Each toy kitten has two eyes that look black at rest and glow when an LED behind them is lit. We want one piece for both sides, 400,000 a year.

Datum: the middle of the eye's opening, on the face's outer surface; z straight ahead from the head, y along the eye's height, x toward the temple.
- The surface round the opening is flat and turned 41.5° outward. The wall is 1.6 mm thick.
- Seen along z, the opening is an oval, 14.2 mm wide and 19 mm high.
- Inside the face are two bosses, 4.2 mm across, at x = 0, y = ±13.1. They end at z = −8.4 and have pilots for 2 mm tapping screws.
- A 3 mm LED stands behind the middle and needs a free way to the eye.

The 125 g toy may land on an eye from 850 mm. Nothing may come out of the face.

Smoked polycarbonate looks black over a dark head, lets the LED through and is tough enough for a fall, so the eye is moulded in PC.

The crown stands 2.2 mm proud of the face and fills the opening with 0.1 mm all round at the flange and 0.15 mm at its front edge. Behind the wall a flange reaches 1.1 mm past the opening, so the eye cannot be pulled out forward. It lies 1.9 mm below the surface: the wall, and 0.3 mm to spare. Crown and flange are both 1.2 mm thick, which keeps the glow even and avoids sink marks. The back is open toward the LED.

A push from outside goes into two lugs and their screws. The lugs step down from the slanted flange to the bosses at z = −8.4, and are 1.8 mm thick with 2.3 mm holes. The screws go in from inside, where nobody sees them.

Upper and lower halves mirror each other, so the same piece, turned round, fits the other side. The side walls follow z, and a two-part mould is enough. Without draft the hollow, whose side walls are up to 3.6 mm high, would shrink onto its core, and the lugs' sides, some 8 mm high, would scuff. So these walls have 1°. The mould parts at the flange's front edge: the crown narrows toward the front, the hollow widens toward the back, and the flange's edge and the lugs' sides widen toward the front. Crown and hollow lean alike, so the side wall between them stays 1.1 mm thick. The lugs' inner and outer faces lean 0.8° and 0.7°; only the screw holes, 1.8 mm deep, are straight.

The part in CadQuery (millimetres):

```python
"""Eye."""

import math
import cadquery as cq

SCREW_HOLE = 2.3
BOSS_D = 4.2
LUG_T = 1.8
PLAY = 0.2
EYE_D = 19
EYE_CROWN = 2.2
EYE_TILT = 41.5
EYE_DRAFT = 1
EYE_WALL, EYE_FLANGE, EYE_SUNK, EYE_LUG, EYE_SEAT = 1.2, 1.1, 1.9, 13.1, -8.4
EYE_PLANE = cq.Plane.XY().rotated((0, EYE_TILT, 0))


def cos(degrees):
    return math.cos(math.radians(degrees))


def tan(degrees):
    return math.tan(math.radians(degrees))


def eye_outline(grow, aside, z):
    """The eye as seen along the head, as a wire at height z."""
    return cq.Workplane("XY", origin=(aside, 0, z)).ellipse(EYE_D / 2 * cos(EYE_TILT) + grow, EYE_D / 2 + grow).val()


def eye_column(grow, draft=EYE_DRAFT):
    """All within the eye's outline, narrower toward the front by the draft. It has grown by so much at the flange's slanted front; a small step aside keeps that even all round."""
    aside = -EYE_D / 2 * cos(EYE_TILT) * tan(EYE_TILT) * tan(draft)
    outlines = [eye_outline(grow - (z + EYE_SUNK / cos(EYE_TILT)) * tan(draft), aside, z) for z in (-EYE_D, EYE_D)]
    return cq.Workplane(obj=cq.Solid.makeLoft(outlines, True))


def lug_outline(z):
    """The upper lug as seen along the head, at height z; it widens toward the flange by the draft."""
    r = BOSS_D / 2 + (z - EYE_SEAT) * tan(EYE_DRAFT)
    return (
        cq.Workplane("XY", origin=(0, 0, z))
        .moveTo(-r, 0)
        .lineTo(r, 0)
        .lineTo(r, EYE_LUG)
        .threePointArc((0, EYE_LUG + r), (-r, EYE_LUG))
        .close()
        .val()
    )


def eye_ball(shrink):
    """The eye's crown, and all that lies under it."""
    radius = (EYE_D**2 / 4 + EYE_CROWN**2) / (2 * EYE_CROWN)
    center = EYE_PLANE.zDir * (EYE_CROWN - radius)
    return cq.Workplane(cq.Plane(center, EYE_PLANE.zDir * -1, (0, 1, 0))).sphere(radius - shrink)


def in_front(offset):
    """All in front of the eye's plane, moved by the offset."""
    size = 4 * EYE_D
    return cq.Workplane(EYE_PLANE).workplane(offset=offset).box(size, size, size, centered=(True, True, False))


# The mould parts at the flange's front, so the flange's edge widens toward it
crown = eye_column(-PLAY / 2).intersect(eye_ball(0))
hollow = eye_column(-EYE_WALL).intersect(eye_ball(EYE_WALL))
eye = (
    eye_column(EYE_FLANGE, -EYE_DRAFT)
    .cut(in_front(-EYE_SUNK))
    .union(crown)
    .intersect(in_front(-EYE_SUNK - EYE_WALL))
    .cut(hollow)
)

# A lug for a screw above and below
inner, outer, low = EYE_D / 2 + EYE_FLANGE - EYE_WALL, EYE_D / 2 + EYE_FLANGE + 0.1, EYE_SEAT - LUG_T
screw_hole = cq.Workplane("XY", origin=(0, EYE_LUG, low)).circle(SCREW_HOLE / 2).extrude(LUG_T)
lugs = (
    cq.Workplane("YZ")
    .polyline([(inner, 0), (inner + 0.15, low), (EYE_LUG + BOSS_D, low), (EYE_LUG + BOSS_D, EYE_SEAT), (outer + 0.1, EYE_SEAT), (outer, 0)])
    .close()
    .extrude(BOSS_D, both=True)
    .cut(in_front(-EYE_SUNK))
    .intersect(cq.Workplane(obj=cq.Solid.makeLoft([lug_outline(z) for z in (-EYE_D, EYE_D)], True)))
    .cut(screw_hole)
    .mirror("XZ", union=True)
)

result = eye.union(lugs)
```
